Please design the live electrode of a bushing's protective spark gap. Origin: the centre of its seat on the brass cap, 26 mm from the bushing's axis.

The seat has a blind M6 hole, threaded 10 mm and drilled 12.5 mm deep. It points the part outward and 5° below level. An M6 nut, 5.2 mm high, locks it against the seat and must back off 13 mm so that the part can be turned and aimed.

The earthed electrode is an upright 6 mm rod, 142 mm outward of the origin. Its tip is 111 mm below at its highest and 186 mm at its lowest. Over that range the gap must cover 90 to 155 mm. The arc must stay off the porcelain, whose top shed ends 46.5 mm outward, 59 mm below.

A bird may put 10 N on the tip without leaving a bend. It lives outdoors; 20,000 a year.

The gap and the distance from the shed fix where the tip goes; the bird fixes the thickness. A 6 mm mild steel rod is cut, threaded, bent and zinc plated.

The rod runs straight for 95 mm, with 9 mm of it in the cap. It then bends 36° downward and ends in a 28 mm tip, about 114 mm outward of the seat and 29 mm below it. That is over 60 mm beyond the shed. The gap to the lower rod runs from about 85 to 158 mm.

Outside the lock nut the lever is about 110 mm. So 10 N gives 1.1 Nm, or roughly 103 MPa at the thread's root, under half of yield. The thread is 28 mm long: 9 mm in the cap, 5.2 mm under the nut, and the rest for backing the nut off. The bend radius is 12 mm, two diameters, which the rod takes without cracking.

The model, in FreeCAD:

```python
"""Upper horn.

Origin: the centre of the threaded end, 9 mm inside the cap from the seat.
Z runs outward along the rod, 5 degrees below level; the tip bends down, towards -X.
"""

import math

import FreeCAD as App
import Part
from FreeCAD import Vector

HORN_D = 6
HORN_CHAMFER = 1
HORN_RUN = 95
HORN_BEND = 36
HORN_BEND_R = 12
HORN_TIP = 28

angle = math.radians(HORN_BEND)
bend_start = Vector(0, 0, HORN_RUN)
bend_centre = Vector(-HORN_BEND_R, 0, HORN_RUN)
bend_end = bend_centre + Vector(math.cos(angle), 0, math.sin(angle)) * HORN_BEND_R
tip_dir = Vector(-math.sin(angle), 0, math.cos(angle))
tip_end = bend_end + tip_dir * HORN_TIP

run = Part.makeCylinder(HORN_D / 2, HORN_RUN)
section = Part.Face(Part.Wire(Part.makeCircle(HORN_D / 2, bend_start)))
bend = section.revolve(bend_centre, Vector(0, -1, 0), HORN_BEND)
tip = Part.makeCylinder(HORN_D / 2, HORN_TIP, bend_end, tip_dir)
horn = run.multiFuse([bend, tip]).removeSplitter()

# the rims of the two flat ends
rims = [
    e
    for e in horn.Edges
    if min(e.CenterOfMass.distanceToPoint(p) for p in (Vector(0, 0, 0), tip_end)) < 0.01
]
horn = horn.makeChamfer(HORN_CHAMFER, rims)

result = horn
Part.show(result)
```
